Design the left control flap of a small flying-wing drone. It steers the aircraft both in cruise and in propeller wash.

Datum: inner end of the hinge line; distances run along the hinge, aft, and up from the chord plane. The hinge axis lies at z -4.5. It sweeps back 3 degrees toward the wing tip, but the opening's ends run straight fore and aft, so they stand 3 degrees off square to the hinge. The opening in the wing is 320.5 long, from -0.75, and its front wall stands 0.5 ahead of the axis. Under the wing, a flat rebate at z -4.5 reaches 9.8 ahead of the axis. The wing's top is 9.0 high at the inner end of the hinge and 6.5 at the outer. The trailing edge, 3 thick, lies 61 aft at the inner end and 44 at the outer.

A bought nylon horn stands 59.5 along, its foot centred 17 aft. Its pin hole must be at z 16, which is 10.5 above the foot's underside. The foot is 7.5 x 13 x 1.5. A tongue, 7 x 2, reaches 11 below the foot's underside into a backing plate of the foot's size.

Travel is 31 degrees up and 33 down. The hinge moment is 0.12 N m, or 0.26 if the servo stalls. Yearly need: 2,000.

I mould the flap solid in bead foam, because it is at most 13 mm thick and tapers to 3 mm.

Adhesive tape makes the hinge. The underside therefore has a flat land at z -4.5, reaching 9.8 mm behind the axis to match the rebate in the wing. Behind it the underside rises to z -1.6 at 45 mm aft, which takes out foam.

The front face stands 0.5 mm behind the axis and leans back 35 degrees, so 31 degrees of up-travel clears the wing's wall. Its top edge is rounded to 5 mm. The flap ends 0.85 mm short of the hinge line at each end, and up to 1.05 mm at its top for draft, which leaves gaps of at least 1.6 mm.

The horn's seat lies at z 5.5 and the backing plate's at z -3. Both are glued on, with 8.5 mm of foam between them and a slot for the tongue, so the push goes into both faces and not into one skin alone.

CAD program (CadQuery, mm):

```python
"""Left elevon, in the aircraft's frame: x from the middle toward the left wing, y aft from the nose, z up from the chord plane.
The brief's datum lies at x 58, y 330; from there the hinge runs outboard and 3 degrees aft."""

import math
import cadquery as cq

DRAFT = 2  # of the foam's pockets
SEAM_DRAFT = 1  # of foam faces that meet at a seam
SEAM = 0.2  # room beside the horn's foot and its backing plate
ROOT_LE, TIP_LE, TRAILING = 80, 246, 391
TIP_X = 408
UPPER = 0.06  # height of the upper skin, in chords
LOWER = 0.05  # depth of the lower skin, in chords
EDGE = 3  # thickness of the trailing edge
ELEVON_X, HINGE_Y, HINGE_SWEEP, ELEVON_SPAN = (58, 377), 330, 3, 319
HINGE_Z, HINGE_GAP, END_GAP, BEVEL, NOSE_ROUND = -4.5, 0.5, 1.5, 35, 5
TAPE_W = 19
WEDGE = (45, -1.6)  # aft, up: where the elevon's flat underside runs out
SERVO_EARS = 49
SERVO_UP = 6.8
COLLAR_H = 4
SPLINE_H = 3
ARM_T = 1.5
ROD_BEND = 3.2
ROD_NECK = 1
HORN_T = 2
HORN_SEAT = 5.5
BACK_SEAT = -3
HORN_FOOT = (7.5, 13)
FOOT_AFT = 17
TONGUE = 7
SPLINE_TOP = SERVO_UP + COLLAR_H + SPLINE_H
ARM_MID = SPLINE_TOP + 1.2 - ARM_T / 2
ROD_STEP = ROD_BEND + ROD_NECK / 2
ROD_U = SERVO_EARS + ARM_MID - ROD_STEP


def slope(degrees):
    return math.tan(math.radians(degrees))


def leading(x):
    return ROOT_LE + (TIP_LE - ROOT_LE) * abs(x) / TIP_X


def fullness(u):
    """The NACA four-digit thickness at the share u of the chord; 1 at the thickest place."""
    return 10 * (0.2969 * math.sqrt(u) - 0.126 * u - 0.3516 * u ** 2 + 0.2843 * u ** 3 - 0.1036 * u ** 4)


def aerofoil(x):
    """The wing's section at x."""
    front, chord = leading(x), TRAILING - leading(x)
    skins = []
    for way, height in ((1, UPPER), (-1, LOWER)):
        high = height * chord
        points = [
            cq.Vector(x, front + chord * u, way * (high * fullness(u) + EDGE / 2 * u))
            for u in [(k / 10) ** 2 for k in range(11)]
        ]
        ways = [
            cq.Vector(0, 0, way * high * 0.297),
            cq.Vector(0, 0.2 * chord, way * (0.2 * EDGE / 2 - 0.485 * high)),
        ]
        skins.append(cq.Edge.makeSpline(points, tangents=ways, parameters=list(range(11)), scale=False))
    return cq.Wire.assembleEdges([*skins, cq.Edge.makeLine(skins[0].endPoint(), skins[1].endPoint())])


def panel(inner, outer):
    return cq.Workplane(obj=cq.Solid.makeLoft([aerofoil(inner), aerofoil(outer)], True))


sweep = math.radians(HINGE_SWEEP)
hinge = cq.Plane(origin=(ELEVON_X[0], HINGE_Y, 0), xDir=(math.cos(sweep), math.sin(sweep), 0), normal=(0, 0, 1))
hinge_section = cq.Plane(origin=hinge.origin, xDir=hinge.yDir, normal=hinge.xDir)
horn = cq.Plane(origin=hinge.toWorldCoords((ROD_U, FOOT_AFT, 0)), xDir=hinge.xDir, normal=(0, 0, 1))


def pocket(width, y0, y1, floor, height, draft=DRAFT):
    """Room at the horn that opens from its floor: upward, or with a negative height downward."""
    widening = 2 * abs(height) * slope(draft)
    return (
        cq.Workplane(horn)
        .workplane(offset=floor)
        .center(0, (y0 + y1) / 2)
        .rect(width, y1 - y0)
        .workplane(offset=height)
        .rect(width + widening, y1 - y0 + widening)
        .loft(ruled=True)
    )


inner, outer = ELEVON_X[0] + END_GAP / 2, ELEVON_X[1] - END_GAP / 2
nose = HINGE_Z + 1

block = (
    cq.Workplane("XY", origin=((inner + outer) / 2, (HINGE_Y + TRAILING) / 2, -10))
    .rect(outer - inner, TRAILING - HINGE_Y + 10)
    .extrude(22, taper=SEAM_DRAFT)
)
bevel = (
    cq.Workplane(hinge_section)
    .polyline([
        (HINGE_GAP, -12),
        (HINGE_GAP, nose),
        (HINGE_GAP + 20 * slope(BEVEL), nose + 20),
        (-30, nose + 20),
        (-30, -12),
    ])
    .close()
    .extrude(ELEVON_SPAN + 10, both=True)
)
underside = (
    cq.Workplane(hinge_section)
    .polyline([(-5, -12), (80, -12), (80, WEDGE[1]), WEDGE, (TAPE_W / 2 + 0.3, HINGE_Z), (-5, HINGE_Z)])
    .close()
    .extrude(ELEVON_SPAN + 10, both=True)
)

elevon = panel(ELEVON_X[0] - 2, ELEVON_X[1] + 2).intersect(block).cut(bevel)
elevon = (
    elevon.edges()
    .filter(lambda edge: edge.Length() > ELEVON_SPAN / 2)
    .sort(lambda edge: edge.Center().z)[-1]
    .fillet(NOSE_ROUND)
)
elevon = elevon.cut(underside)

seat = (HORN_FOOT[0] + 2 * SEAM, -HORN_FOOT[1] / 2 - 2, HORN_FOOT[1] / 2 + SEAM)
elevon = (
    elevon.cut(pocket(*seat, HORN_SEAT, 6))
    .cut(pocket(*seat, BACK_SEAT, -6))
    .cut(pocket(HORN_T + 0.1, -TONGUE / 2 - 0.1, TONGUE / 2 + 0.1, BACK_SEAT, 11, SEAM_DRAFT))
)

result = elevon
```
